A carry box of 5.6 kg hangs from this piece, which folds back into a recess in the lid. Measure from the middle of its pivot axis, handle upright. Sockets at the recess's ends start at x ±72 and are 3 mm thick, with free space behind; their seats are 6.8 mm wide, round above and open below. The recess has its floor 4.7 mm below the axis, its front wall 4.9 mm in front and its back edge 63 mm behind; the lid's top is 7 mm above the axis, and nothing may stand above it when folded. The lid fills the recess's middle and will follow the handle's inner edge with a 5 mm gap. Four fingers need 70 × 30 mm between lid and grip. The handle must go in without tools and stay in under load. Quantity: 100,000 a year.

Each peg carries half of 55 N. At 6.5 mm diameter, less a coring groove, it has about 28 mm² and sees 1 MPa in shear. Keeping the pegs in place matters more: the legs splay at 28°, which pulls each foot inward with 27.5 × tan 28° = 15 N. A 0.8 mm tooth on each peg rises behind its socket under load and stops that.

Polypropylene lets one leg spring into the 5 mm gap for fitting, helped by a bevel under the peg. Upright and unloaded, the handle sinks 0.7 mm on its heels and the teeth can pass.

It is injection moulded flat, 9 mm thick, and cored from the back to 2.5 mm walls with zigzag braces against twisting. Folded, it lies 2.5 mm below the lid's top.

The finger space is 77 mm wide. It is 33 mm high in the four scallops and 30 mm at the cusps. Their corners lie 36.5 mm above the axis (`CUSP_Z`) and rounding lifts them by 0.7 mm, which leaves 36.5 + 0.7 − 7 = 30.2 mm. Cusps 1 mm lower would leave only about 29 mm, slightly short.

The part in CadQuery (millimetres):

```python
"""Handle."""

from math import radians, tan
import cadquery as cq

DRAFT = 1
PLAY = 0.3
RECESS_X = 72
HANDLE_T, HANDLE_H, HANDLE_R, FOOT_X, LEG_W, SPLAY = 9, 57.5, 12, 70, 13.5, 28
FINGER_W, CUSP_Z, SCALLOP = 18.5, 36.5, 3.5
HANDLE_WALL, BRACE_T, BRACE_PITCH = 2.5, 1.5, 8
HEEL, PEG_D, PEG_X, TOOTH_H, TOOTH_L, GROOVE_W = 4, 6.5, 75.1, 0.8, 1.6, 1.2


def run(height, angle):
    """How far a face that leans by angle moves over height."""
    return height * tan(radians(angle))


def handle_outline(heel):
    """The handle: heel below the pivot; the legs splay from the pivot's height."""
    inner, knee = ((FOOT_X - LEG_W - run(z, SPLAY), z) for z in (0, CUSP_Z - 3))
    shoulder = FOOT_X - run(HANDLE_H, SPLAY)
    # The arc that carries on from the leg's inner side to the outer cusp
    arc = cq.Edge.makeTangentArc(
        cq.Vector(*knee),
        cq.Vector(knee[0] - inner[0], knee[1] - inner[1]),
        cq.Vector(FINGER_W, CUSP_Z),
    ).positionAt(0.5)
    outline = (
        cq.Workplane("XY")
        .moveTo(FINGER_W, CUSP_Z)
        .threePointArc((arc.x, arc.y), knee)
        .lineTo(*inner)
        .lineTo(inner[0], -heel)
        .lineTo(FOOT_X, -heel)
        .lineTo(FOOT_X, 0)
        .lineTo(shoulder, HANDLE_H)
        .lineTo(-shoulder, HANDLE_H)
        .lineTo(-FOOT_X, 0)
        .lineTo(-FOOT_X, -heel)
        .lineTo(-inner[0], -heel)
        .lineTo(-inner[0], 0)
        .lineTo(-knee[0], knee[1])
        .threePointArc((-arc.x, arc.y), (-FINGER_W, CUSP_Z))
        .threePointArc((-FINGER_W / 2, CUSP_Z + SCALLOP), (0, CUSP_Z))
        .threePointArc((FINGER_W / 2, CUSP_Z + SCALLOP), (FINGER_W, CUSP_Z))
        .close()
        .val()
    )
    for z, radius in ((HANDLE_H, HANDLE_R), (CUSP_Z, 2.5), (0, 4)):
        outline = outline.fillet2D(radius, [v for v in outline.Vertices() if abs(v.Y - z) < 0.1])
    return outline


def pegs():
    """The handle's pegs, about its pivot."""
    r, root, tip = PEG_D / 2, FOOT_X - HANDLE_WALL + 0.2, PEG_X + TOOTH_L
    peg = (
        cq.Workplane("XY")
        .polyline([(root, 0), (tip, 0), (tip, r), (RECESS_X - 2 * PLAY, r), (FOOT_X + 0.2, HEEL - 0.2), (root, HEEL - 0.2)])
        .close()
        .revolve(360, (0, 0, 0), (1, 0, 0))
    )
    # A tooth, which the load lifts behind the socket so that the leg cannot draw in
    tooth = (
        cq.Workplane("YZ", origin=(PEG_X, 0, TOOTH_H / 2))
        .slot2D(TOOTH_H + PEG_D, PEG_D, 90)
        .extrude(TOOTH_L)
    )
    # A bevel below, which springs the leg inward on the edge of the recess
    bevel = (
        cq.Workplane("XZ", origin=(0, PEG_D, 0))
        .polyline([(tip + 1, GROOVE_W + 1), (tip - PEG_D, GROOVE_W - PEG_D), (tip + 1, GROOVE_W - PEG_D)])
        .close()
        .extrude(2 * PEG_D)
    )
    return peg.union(tooth).cut(bevel).mirror("YZ", union=True)


half = HANDLE_T / 2
outline = handle_outline(HEEL)
handle = (
    cq.Workplane("XZ")
    .placeSketch(cq.Sketch().face(outline))
    .extrude(half, taper=DRAFT)
    .mirror("XZ", union=True)
)
handle = handle.faces("<Y").edges().filter(lambda e: e.Center().z > 0.5 - HEEL).fillet(2)
handle = handle.faces(">Y").edges().filter(lambda e: e.Center().z > 0.5 - HEEL).fillet(0.6)

# Round heels; their flat lets the upright handle sink, so that the pegs' teeth pass under the sockets
heel_r = half - 0.05
heels = (
    cq.Workplane("YZ", origin=(-RECESS_X, 0, 0))
    .moveTo(-HANDLE_T, 0)
    .lineTo(-heel_r, 0)
    .threePointArc((0, -heel_r), (heel_r, 0))
    .lineTo(HANDLE_T, 0)
    .lineTo(HANDLE_T, -HANDLE_T)
    .lineTo(-HANDLE_T, -HANDLE_T)
    .close()
    .extrude(2 * RECESS_X)
)
handle = handle.cut(heels)

# The back is cored out; zigzag braces keep the legs and the grip from twisting
leg_braces = [
    cq.Location((side * (FOOT_X - LEG_W / 2), 0, 0), (0, 0, 1), side * SPLAY)
    * cq.Location((0, k * BRACE_PITCH, 0), (0, 0, 1), -side * 45 * (-1) ** k)
    for side in (-1, 1)
    for k in range(7)
]
grip_braces = [
    cq.Location(((2 * k - 3) * BRACE_PITCH, (CUSP_Z + HANDLE_H) / 2, 0), (0, 0, 1), -45 * (-1) ** k)
    for k in range(4)
]
core = (
    cq.Sketch()
    .face(outline.offset2D(-HANDLE_WALL)[0])
    .push(leg_braces)
    .rect(BRACE_T, 2 * BRACE_PITCH, mode="s")
    .reset()
    .push(grip_braces)
    .rect(BRACE_T, 3.5 * BRACE_PITCH, mode="s")
    .reset()
    .clean()
)
back = cq.Workplane("XZ", origin=(0, half, 0))
handle = handle.cut(back.placeSketch(core).extrude(HANDLE_T - HANDLE_WALL, taper=DRAFT))
handle = handle.union(pegs())

# A groove in each peg's back cores it out
grooves = (
    cq.Workplane("XZ", origin=(0, half, 0))
    .rarray(FOOT_X + PEG_X + TOOTH_L + 1, 1, 2, 1)
    .rect(PEG_X + TOOTH_L - FOOT_X + 1, GROOVE_W)
    .extrude(half + 1, taper=DRAFT)
)
handle = handle.cut(grooves)

result = handle
```
